All cables from the drive cabinet plug in at the back of a router's column, and we need the housing that holds the four connectors and keeps dust out, 60 a year. From its middle on the column's flat wall, a cable opening 260 mm wide and 130 mm high is centred 40 mm down, and a 130 x 60 mm circuit board is centred 80 mm up, with leads that stand 55 mm off the wall. Each connector has a 43 x 113 mm flange with M4 fixings at 32 x 103 mm, and its body, 33 x 84 mm, reaches 20 mm behind the flange; flat plates will close the two ends. The connectors carry up to 400 V, and an M6 earth stud stands on the wall 80 mm up and 110 mm to the right, seen from behind the column.

One folded sheet makes front, top, bottom and fixing lips, which leaves only two flat ends and an earth stud to weld. It is 2 mm DC01, powder-coated, 320 mm wide, 260 mm high and 100 mm deep.

The four connectors sit side by side at a pitch of 66 mm, 40 mm below the middle, directly in front of the cable opening, so their leads run straight back into the column. The depth leaves 80 mm behind them, and clears the board's leads above.

Each cut-out is 35 x 86 mm, 1 mm clear of the body all round. The sheet is too thin for M4 threads, so the sixteen fixing holes are 5.4 mm for pressed-in nuts.

Lips 28 mm wide run along the wall above and below. Four M6 screws through 7.5 mm holes hold the box, and taking them out opens everything at once.

Bare lips would let dust in at the wall, and the ends, 260 mm high, have no lips at all. So a self-adhesive strip of closed-cell foam, 10 x 3 mm, goes on the wall all round, beneath the end plates' edges and beneath the lips, inside the screws. At each screw a plain M6 washer between lip and wall holds the gap at 1.6 mm, so that the strip is squeezed by nearly half but not crushed flat. The end plates' designer is asked for square corners at the wall, which leave no notch beside the lips' bends, and for edges within 0.5 mm of the lips' undersides, where the strip is still squeezed by 0.9 mm.

Neither the screws nor the connectors surely earth the box, as powder lies under the screw heads and the connectors' flanges. So an M6 stud, 16 mm long, is welded inside the top, straight above the one on the wall, and wears a cap in the powder booth to stay bare. A 4 mm² earth lead, its ring clamped between two nuts on the stud, runs from there to the stud on the wall. It is 300 mm long, so that the box can still be drawn off.

CAD program (CadQuery, mm):

```python
"""Connector box, drawn on its back: the origin is its middle, level with the lips' undersides and 1.6 mm off the wall; Y runs up the wall and Z out of it."""

import cadquery as cq

SHEET = 2
CLINCH_HOLE = {4: 5.4, 5: 6.4}  # for self-clinching nuts
BOX_W = 320
BOX_H = 260
BOX_D = 100
BOX_SCREWS, WINDOW_Y = (2 * 130, 2 * 145), -40
SOCKET_XS, SOCKET_HOLES, SOCKET_CUT = (66, 1, 4, 1), (2 * 16, 2 * 51.5), (35, 86)  # size 16B
STUD_AT, STUD_L = (110, BOX_H / 2 - SHEET, 50), 16  # M6 earth stud inside the top, above the wall's own

half, lip = BOX_H / 2, BOX_H / 2 + 28
line = [(lip, SHEET), (half, SHEET), (half, BOX_D), (-half, BOX_D), (-half, SHEET), (-lip, SHEET)]
inner = half - SHEET
far = [(-lip, 0), (-inner, 0), (-inner, BOX_D - SHEET), (inner, BOX_D - SHEET), (inner, 0), (lip, 0)]

# The bent sheet; the inside radius is its thickness
box = (
    cq.Workplane("YZ")
    .polyline(line + far)
    .close()
    .extrude(BOX_W / 2, both=True)
    .edges("|X")
    .edges(cq.selectors.BoxSelector((-1, -half - 1, 1), (1, half + 1, BOX_D - 1)))
    .fillet(SHEET)
    .edges("|X and (<Z or >Z)")
    .edges(cq.selectors.BoxSelector((-1, -half - 1, -1), (1, half + 1, BOX_D + 1)))
    .fillet(2 * SHEET)
)

# welded on, and kept bare of powder
stud = cq.Workplane("XZ", origin=STUD_AT).circle(6 / 2).extrude(STUD_L)

# a washer behind each spares the foam strip
screw_holes = (
    cq.Workplane("XY")
    .rect(*BOX_SCREWS, forConstruction=True)
    .vertices()
    .circle(7.5 / 2)
    .extrude(SHEET)
)

sockets = cq.Workplane("XY", origin=(0, WINDOW_Y, BOX_D))
windows = sockets.rarray(*SOCKET_XS).rect(*SOCKET_CUT).extrude(-SHEET).edges("|Z").fillet(2)
socket_holes = (
    sockets.rarray(*SOCKET_XS)
    .rect(*SOCKET_HOLES, forConstruction=True)
    .vertices()
    .circle(CLINCH_HOLE[4] / 2)
    .extrude(-SHEET)
)

result = box.union(stud).cut(screw_holes).cut(windows).cut(socket_holes)
```
